The two drive motors of an inspection crawler are bolted up at one end only. This part steadies their free ends and supports one end of a circuit board.

Measure from the motors' end faces, toward their fixed ends, and from the midpoint between their axes.

- Motors: 22 mm diameter, 160 g each, axes at ±11.1. Their leads come out of the end faces and must stay free.
- Bay in the hull: 46 mm wide, with its floor 16.5 below the axes.
- Floor threads: two M2.5 at ±4, 2.55 beyond the end faces, to be reached from above.
- Board: underside 18 above the axes, M2.5 screws at ±14 and 5 from the end faces, with soldered pins beneath.
- It goes in from above, together with the motors.
- 120 a year, in dry gas.

Only weight and knocks act here, so the part is kept short: 9 mm along the motors, milled from 6061 and tumbled.

The motors slide into one open slot 22.1 mm high that runs right through. Its play, 0.05 mm above, below and outside each motor and 0.2 mm between the two, steadies them without forcing them out of line with their fixed ends. Being open, it leaves the end faces and leads free.

The outside fills the bay but for 0.05 mm at each side, so the saddle locates itself as it is lowered in.

Screws beneath the motors could not be reached from above. A foot 15 mm wide and 4.5 mm high therefore reaches 5.1 mm out past their ends, where a key comes straight down on both screws.

Two rails on top, 7 mm wide and 3 mm high, take the board's screws and keep its pins clear of the metal.

The model, in build123d:

```python
"""Motor saddle.

x and z count from the midpoint between the motors' axes, but y from the crawler's front axle:
the motors' end faces lie at y = 37, and their fixed ends toward +y.
"""

from functools import cache
from math import radians, tan
from build123d import *

SIDES = (1, -1)  # left, right
PITCH = {1.6: 0.35, 2: 0.4, 2.5: 0.45, 3: 0.5, 4: 0.7, 5: 0.8, 6: 1}
CLEAR = {1.6: 1.8, 2: 2.2, 2.5: 2.7, 3: 3.3, 5: 5.3, 6: 6.4}
WHEELBASE = 156
BAY_HALF = 23
BAY_FLOOR = -16.5
DECK = 18  # the level that the boards lie on
PINION_HEEL = 15
MOTOR_D = 22
MOTOR_X = 11.1
SADDLE_Y = (37, 46)
MOUNT_PLAY = 0.05
FOOT_HALF, FOOT_H, FOOT_L = 7.5, 4.5, 5.1
FOOT_SCREW_X = 4
RAIL_W, RAIL_H = 7, 3  # the boards lie on two rails, with room for their pins beside them
CONTROL_Y = 75
CONTROL_HOLES = [(s * 14, y - CONTROL_Y) for y in (42, 108.5) for s in SIDES]
POWER_Y = 135
POWER_HOLES = [(s * 14, -18) for s in SIDES]
BLOCK_REAR = WHEELBASE - PINION_HEEL
FOOT_SCREWS = [(0, BLOCK_REAR + FOOT_L / 2), *[(s * FOOT_SCREW_X, SADDLE_Y[0] - FOOT_L / 2) for s in SIDES]]


def half_section(points):
    with BuildSketch(Plane.XZ) as section:
        Polygon(*points, align=None)
    return section.sketch


def spun(*points):
    with BuildPart() as solid:
        revolve(half_section(points), Axis.Z)
    return solid.part


def point_of(d):
    return d / 2 * tan(radians(20))


def tap_drill(d, depth, pitch=None):
    """Diameter and depth of the hole under a blind thread."""
    pitch = pitch or PITCH[d]
    return d - pitch, depth + 1.6 * pitch


@cache
def tapped(d, depth, pitch=None):
    core, deep = tap_drill(d, depth, pitch)
    return spun((0, 0), (d / 2, 0), (d / 2, -depth), (core / 2, -depth), (core / 2, -deep), (0, -deep - point_of(core)))


THREAD = dict(plate=5.8, lid=4.8, block=4.8, post=5.2, pillar=7.2, floor=4.2, cap=6.6, spigot=5.9, cover=5.8, loop=4.4, base=6.8, axle=14.4, valve=8.5,
              face=5, module=3.1, dump=5.6, cheek=4.5, ring=4.3, board=3.1, trunnion=5.7)  # depths


def rounded_box(u0, u1, v0, v1, radius=0):
    with BuildSketch() as box:
        with Locations(((u0 + u1) / 2, (v0 + v1) / 2)):
            RectangleRounded(u1 - u0, v1 - v0, radius) if radius else Rectangle(u1 - u0, v1 - v0)
    return box.sketch


def foot_outline():
    """Seen from ahead: (x, z)."""
    return rounded_box(-FOOT_HALF, FOOT_HALF, BAY_FLOOR, BAY_FLOOR + FOOT_H)


def motor_slot():
    with BuildSketch() as slot:
        SlotCenterToCenter(2 * MOTOR_X, MOTOR_D + 2 * MOUNT_PLAY)
    return slot.sketch


def mount_outline(top=DECK):
    return rounded_box(MOUNT_PLAY - BAY_HALF, BAY_HALF - MOUNT_PLAY, BAY_FLOOR, top, 1)


def front_plane(y, z=0):
    """(x, z) at that y; its normal points to -y."""
    return Plane.XZ.offset(-y).shift_origin((0, y, z))


def slab(plane, outline, thickness):
    """An outline on that plane, drawn out along the plane's normal."""
    with BuildPart() as solid:
        extrude(plane * outline, thickness, dir=plane.z_dir)
    return solid.part


def posts(ys):
    """The boards' screws that fall between these two y."""
    spots = [(x, CONTROL_Y + y) for x, y in CONTROL_HOLES] + [(x, POWER_Y + y) for x, y in POWER_HOLES]
    return [(x, y, DECK) for x, y in spots if ys[0] < y < ys[1]]


def rails(ys):
    """Seen from above."""
    spots = posts(ys)
    with BuildSketch() as pair:
        for x in {x for x, _, _ in spots}:
            add(rounded_box(x - RAIL_W / 2, x + RAIL_W / 2, ys[0] - 1, max(y for _, y, _ in spots) + 4.5))
    return pair.sketch


def make_motor_mount(ys, slot_end):
    with BuildPart() as mount:
        add(slab(front_plane(ys[1]), mount_outline(), ys[1] - ys[0]))
        add(slab(front_plane(slot_end), motor_slot(), slot_end - ys[0]), mode=Mode.SUBTRACT)
        add(slab(Plane.XY.offset(DECK), rounded_box(-BAY_HALF, BAY_HALF, *ys) - rails(ys), -RAIL_H), mode=Mode.SUBTRACT)
        with Locations(*posts(ys)):
            add(tapped(2.5, THREAD["post"]), mode=Mode.SUBTRACT)
    return mount.part


with BuildPart() as saddle:
    add(make_motor_mount(SADDLE_Y, SADDLE_Y[1]))
    add(slab(front_plane(SADDLE_Y[0]), foot_outline(), FOOT_L))
    with Locations(*[(x, y, BAY_FLOOR + FOOT_H) for x, y in FOOT_SCREWS[1:]]):
        Hole(CLEAR[2.5] / 2, FOOT_H)

result = saddle.part
```
